When a cable gland is tightened, its nut turns but its rubber seal must not. This part sits between the two and slides about 7 mm along a 23.5 mm bore, part of it the crests of an M25 x 1.5 thread.

On one side the nut's flat nose bears from 15.0 to 22.2 mm diameter. On the other lies the seal, 23.3 mm outside and 14.1 mm inside, which pushes back with up to 16 MPa and must not squeeze past the outer edge. Cables of up to 14 mm pass through the middle. The fitter lifts the part out and puts it back when he fits the cable, outdoors and in salt air. Production is 30,000 a year.

A flat washer is enough: the metal nose slips on it, while the rubber's higher friction holds it still. The outside is 23.2 mm, which leaves 0.15 mm a side in the bore. That is free enough to slide over the thread's crests and, in the smooth part, too narrow for the rubber to follow easily. Over the thread it does not hold the rubber back everywhere: the grooves reach 0.9 mm a side beyond the washer and are about 1 mm wide at the mouth, more than its 0.8 mm thickness, so some rubber can get past, which the part must not allow. The strip must therefore become 1.5 mm thick, a full pitch: it then covers the mouth all round, and rubber could pass only by creeping some 20 mm along the groove. Before the die is made, a trial gland with that thicker washer must be tightened fully on a 14 mm cable to see whether any still does, and whether the washer still lifts out. The 14.4 mm hole clears the largest cable.

As drawn, the strip is 0.8 mm thick. The washer overhangs the nose by 0.5 mm at its outer edge, where bending gives 3 x 16 x (0.5 / 0.8)² = 19 MPa, low for brass; at 1.5 mm it is 5 MPa.

C260 is a cold-working brass that punches cleanly. A compound die pierces the hole and blanks the outside in one stroke, which keeps them concentric and suits 30,000 a year. Tumbling takes off the burr that would cut the rubber, and nickel plating protects against salt.

The part in CadQuery (millimetres):

```python
"""Antifriction ring."""

import cadquery as cq

LIP_BORE = 14.4  # hole in the nut's nose, which the ring's hole matches
DISC_D = 23.2
STRIP_T = 0.8
RING_BORE = LIP_BORE

ring = (
    cq.Workplane("XY")
    .circle(DISC_D / 2)
    .circle(RING_BORE / 2)
    .extrude(STRIP_T)
)

result = ring
```
